The load end of a 14 kg servo motor bolts to a robot through this piece, which also carries the front bearing, shaft seal and brake. From the mounting face, positive toward the motor: the robot has a 180 mm square seat, a 160 mm H7 bore over 4 mm deep and M12 bolts on a 200 mm diagonal circle; the seal (47 × 7 mm) starts at -4 mm, the bearing (55 × 13 mm) at 8 mm with a 76 mm retainer behind it on four M4 screws (64 mm circle), and the brake (100 mm across, four M5 on a 90 mm circle) at 29 mm; the motor's body, with a 126 mm bore and a 4 mm dowel 67 mm below the axis, meets it at 13 mm, drawn up by four M6 bolts on a 140 mm circle whose heads lie in grease. The bearing passes on 622 N across and 228 N along the axis, the body 15 N m; 3,000 a year.

The bearing wants a thick hub and the robot a wide plate, an uneven section that suits sand casting better than a die. I use A356, fed through the hub, and turn the seats on both sides.

The plate is 10 mm thick with a 3 mm land for the body. Four pockets in the front and four in the back take out metal between diagonal ribs, leaving a web of 8 mm. The rear ribs are 14 mm wide at their root, because they carry the brake's screws. About 10 mm of metal stays round the bearing.

The bearing's seat is 0.15 mm shallower than the bearing, so the retainer clamps its outer ring. The M6 heads sit in counterbores 9 mm deep from the pilot's face, which keeps them below it with a seal under each. The 126 mm spigot is 8 mm long and has an O-ring groove of 122.9 mm, which squeezes a 2 mm cord by about 22%.

CAD program (build123d, mm):

```python
"""Front flange."""

from math import cos, radians, sin, tan
from build123d import *

LEAD_IN, EDGE_BREAK = 0.5, 0.4
SLIP = 0.03                     # added to the radius of the brake's seat
SPIGOT_PLAY = 0.04              # the spigots in the frame's H7 seats
PITCH = {3: 0.5, 4: 0.7, 5: 0.8, 6: 1.0}
CLEAR = {3: 3.4, 4: 4.5, 5: 5.5, 6: 6.6}
DRILL_POINT = 140
M4_LENGTH = 12
BODY, LAND, BARREL = 142, 86, 138
TIE_CIRCLE = 140
TIE_ANGLES = (60, 120, 240, 300)
TIE_SEAT_AT = 5
TIE_COUNTERBORE = 11.5
DOWEL, DOWEL_LENGTH, DOWEL_DEPTH, DOWEL_PLAY, DOWEL_SPOT = 4, 10, 6, 0.3, (0, -67)
SPIGOT_D = 126
SPIGOT = 8
RING_GROOVE_D = 122.9
RING_GROOVE = 2.65
RING_OFFSET = 2.5
FLANGE, FLANGE_T, FLANGE_CORNER, FLANGE_LAND = 180, 10, 12, 3
BOLT_CIRCLE, BOLT_HOLE = 200, 13.5
PILOT_D, PILOT = 160, 4                         # h7, for the robot's casting
SAND_DRAFT, FLANGE_PARTING = 3, 6
FACE_POCKET = (30, 60, 5, 10)                   # inner and outer radius, floor's station, rib
BACK_POCKET = (38, 57, 13, 14)                  # the same, between the brake's lugs
SEAL_OD = 47
SEAL_W = 7
SEAL_BACKING = 43
FRONT_BEARING = (30, 55, 13, 38.2)              # 6006: bore, outside, width, inner ring
FRONT_BEARING_AT, FRONT_SHOULDER = 8, 50
RETAINER_OD = 76
RETAINER_T = 3.04
RETAINER_CIRCLE = 64
RETAINER_NIP = 0.15
RETAINER_AT = FRONT_BEARING_AT + FRONT_BEARING[2]
BRAKE_D, BRAKE_AT, BRAKE_L, BRAKE_CIRCLE, BRAKE_PILOT = 100, 29, 29, 90, 2
BRAKE_SCREW = 40
DIAGONALS = (45, 135, 225, 315)
FRAME_AT = FLANGE_T + FLANGE_LAND
PAD_W = 46


def polar(circle, angles):
    """Places at the given angles on a circle of that diameter."""
    return [(circle / 2 * cos(radians(a)), circle / 2 * sin(radians(a))) for a in angles]


def thread_depth(d, engaged):
    """How deep a blind hole is tapped for a screw that enters so far."""
    return round(engaged + 1.5 * PITCH[d] + 0.3, 1)


def drill_depth(d, tapped):
    return round(tapped + 2 * PITCH[d], 1)


def half_section(corners):
    """Half the section of a round piece, from corners (radius, z) or (radius, z, chamfer or fillet, size)."""
    with BuildSketch(Plane.XZ) as section:
        Polygon(*[corner[:2] for corner in corners], align=None)
        for r, z, *edge in corners:
            if edge:
                edge[0](section.vertices().sort_by_distance((r, z))[0], edge[1])
    return section.sketch


def blind_hole(d, depth, thread=0, tapped=0):
    """A drilled hole down from z = 0 with the drill's point, and its thread at the major diameter."""
    mouth = [(thread / 2, 0), (thread / 2, -tapped), (d / 2, -tapped)] if thread else [(d / 2, 0)]
    with BuildPart() as hole:
        revolve(half_section([(0, 0), *mouth, (d / 2, -depth), (0, -depth - d / 2 / tan(radians(DRILL_POINT / 2)))]))
    return hole.part


def tapped_hole(d, tapped):
    return blind_hole(d - PITCH[d], drill_depth(d, tapped), d, tapped)


def facing(z, way):
    """The plane at z whose normal is the way that a face looks; x and y stay the piece's when it looks along +Z."""
    return Plane(origin=(0, 0, z), x_dir=(way, 0, 0), z_dir=(0, 0, way))


def face_at(part, z):
    """The largest flat face of a piece across its axis at z."""
    return part.faces().filter_by(Plane.XY).filter_by_position(Axis.Z, z - 0.01, z + 0.01).sort_by(SortBy.AREA)[-1]


def body_outline(grow, corner_d, radius, pad_top=0):
    """The body's four lands with the round corners between them."""
    with BuildSketch() as outline:
        Rectangle(BODY + 2 * grow, LAND + 2 * grow)
        Rectangle(LAND + 2 * grow, BODY + 2 * grow)
        Circle(corner_d / 2 + grow)
        if pad_top:
            Rectangle(PAD_W, pad_top, align=(Align.CENTER, Align.MIN))
        fillet(outline.vertices(), radius)
    return outline.sketch


RETAINER_TAP = thread_depth(4, M4_LENGTH - RETAINER_T - RETAINER_NIP)
BRAKE_TAP = thread_depth(5, BRAKE_SCREW - BRAKE_L)
DOWEL_HOLE = DOWEL_LENGTH - DOWEL_DEPTH + 1


def spigot(root, way):
    """A spigot for the frame with its O-ring groove, from its root at z to its end."""
    r, groove = (SPIGOT_D - SPIGOT_PLAY) / 2, root + way * RING_OFFSET
    return [(r, root), (r, groove), (RING_GROOVE_D / 2, groove), (RING_GROOVE_D / 2, groove + way * RING_GROOVE),
            (r, groove + way * RING_GROOVE), (r, root + way * SPIGOT, chamfer, LEAD_IN)]


FLANGE_FRONT_BORE = [(SEAL_OD / 2, -PILOT, chamfer, LEAD_IN), (SEAL_OD / 2, SEAL_W - PILOT), (SEAL_BACKING / 2, SEAL_W - PILOT)]
FLANGE_BACK_BORE = [
    (BRAKE_D / 2 + SLIP, BRAKE_AT + BRAKE_PILOT, chamfer, LEAD_IN), (BRAKE_D / 2 + SLIP, BRAKE_AT),
    (RETAINER_OD / 2 + 1, BRAKE_AT), (RETAINER_OD / 2 + 1, RETAINER_AT - RETAINER_NIP),
    (FRONT_BEARING[1] / 2, RETAINER_AT - RETAINER_NIP, chamfer, LEAD_IN), (FRONT_BEARING[1] / 2, FRONT_BEARING_AT),
    (FRONT_SHOULDER / 2, FRONT_BEARING_AT), (FRONT_SHOULDER / 2, FRONT_BEARING_AT - 2), (SEAL_BACKING / 2, FRONT_BEARING_AT - 2)]
LUG_END = BRAKE_D / 2 + 4


def flange_pockets(pocket, mouth):
    """Four cast pockets between diagonal ribs, from their floor out to the station mouth."""
    inner, outer, floor, rib = pocket
    with BuildPart() as pockets:
        with BuildSketch(Plane.XY.offset(floor)) as plan:
            Circle(outer)
            Circle(inner, mode=Mode.SUBTRACT)
            for angle in DIAGONALS[:2]:
                Rectangle(3 * outer, rib, rotation=angle, mode=Mode.SUBTRACT)
            fillet(plan.vertices(), 5)
        extrude(amount=mouth - floor, taper=-SAND_DRAFT)
        fillet(pockets.edges().filter_by_position(Axis.Z, floor - 0.01, floor + 0.01), 3)
    return pockets.part


def flange_plate(stock):
    """The square plate and the land that the frame stands on, with stock on the two faces that are turned."""
    with BuildPart() as front:
        with BuildSketch() as outline:
            RectangleRounded(FLANGE, FLANGE, FLANGE_CORNER)
        extrude(amount=FLANGE_PARTING + stock, taper=2)
    with BuildPart() as plate:
        extrude(facing(FLANGE_PARTING, 1) * outline.sketch, amount=FLANGE_T - FLANGE_PARTING, taper=2)
        fillet(plate.edges().group_by(Axis.Z)[-1], 1)
        add(facing(FLANGE_PARTING, -1) * front.part)
        extrude(Plane.XY.offset(FLANGE_T) * body_outline(1.5, BARREL, 3), amount=FLANGE_LAND + stock, taper=10)
        fillet(plate.faces().filter_by(Plane.XY).sort_by(Axis.Z)[-2].inner_wires()[0].edges(), 2)
    return plate.part


with BuildPart() as flange:
    add(flange_plate(0))
    chamfer([edge for z in (0, FRAME_AT) for edge in face_at(flange, z).outer_wire().edges()], EDGE_BREAK)
    revolve(half_section([(0, -PILOT), (PILOT_D / 2, -PILOT, chamfer, LEAD_IN), (PILOT_D / 2, 0), (0, 0)]))
    revolve(half_section([(0, FRAME_AT), *spigot(FRAME_AT, 1), (LUG_END, FRAME_AT + SPIGOT),
                          (LUG_END, BRAKE_AT + BRAKE_PILOT), (0, BRAKE_AT + BRAKE_PILOT)]))
    add(flange_pockets(FACE_POCKET, -PILOT - 1), mode=Mode.SUBTRACT)
    chamfer([edge for pocket in face_at(flange, -PILOT).inner_wires() for edge in pocket.edges()], EDGE_BREAK)
    add(flange_pockets(BACK_POCKET, BRAKE_AT + BRAKE_PILOT + 1), mode=Mode.SUBTRACT)
    revolve(half_section([(0, -PILOT - 1), (SEAL_OD / 2 + 2, -PILOT - 1), (SEAL_OD / 2 + 2, -PILOT), *FLANGE_FRONT_BORE, *FLANGE_BACK_BORE[::-1],
                          (LUG_END, BRAKE_AT + BRAKE_PILOT), (LUG_END, BRAKE_AT + BRAKE_PILOT + 1), (0, BRAKE_AT + BRAKE_PILOT + 1)]), mode=Mode.SUBTRACT)
    with Locations(facing(0, -1), facing(FLANGE_T, 1)), Locations(*polar(BOLT_CIRCLE, DIAGONALS)):
        CounterSinkHole(BOLT_HOLE / 2, BOLT_HOLE / 2 + EDGE_BREAK, FLANGE_T, 90)
    with Locations(facing(-PILOT, -1)), Locations(*polar(TIE_CIRCLE, TIE_ANGLES)):
        CounterBoreHole(CLEAR[6] / 2, TIE_COUNTERBORE / 2, PILOT + TIE_SEAT_AT)
        CounterSinkHole(TIE_COUNTERBORE / 2, TIE_COUNTERBORE / 2 + EDGE_BREAK, PILOT, 90)
    with Locations(facing(RETAINER_AT - RETAINER_NIP, 1)), Locations(*polar(RETAINER_CIRCLE, DIAGONALS)):
        add(tapped_hole(4, RETAINER_TAP), mode=Mode.SUBTRACT)
    with Locations(facing(BRAKE_AT, 1)), Locations(*polar(BRAKE_CIRCLE, DIAGONALS)):
        add(tapped_hole(5, BRAKE_TAP), mode=Mode.SUBTRACT)
    with Locations((*DOWEL_SPOT, FRAME_AT)):
        add(blind_hole(DOWEL + DOWEL_PLAY, DOWEL_HOLE), mode=Mode.SUBTRACT)

result = flange.part
```
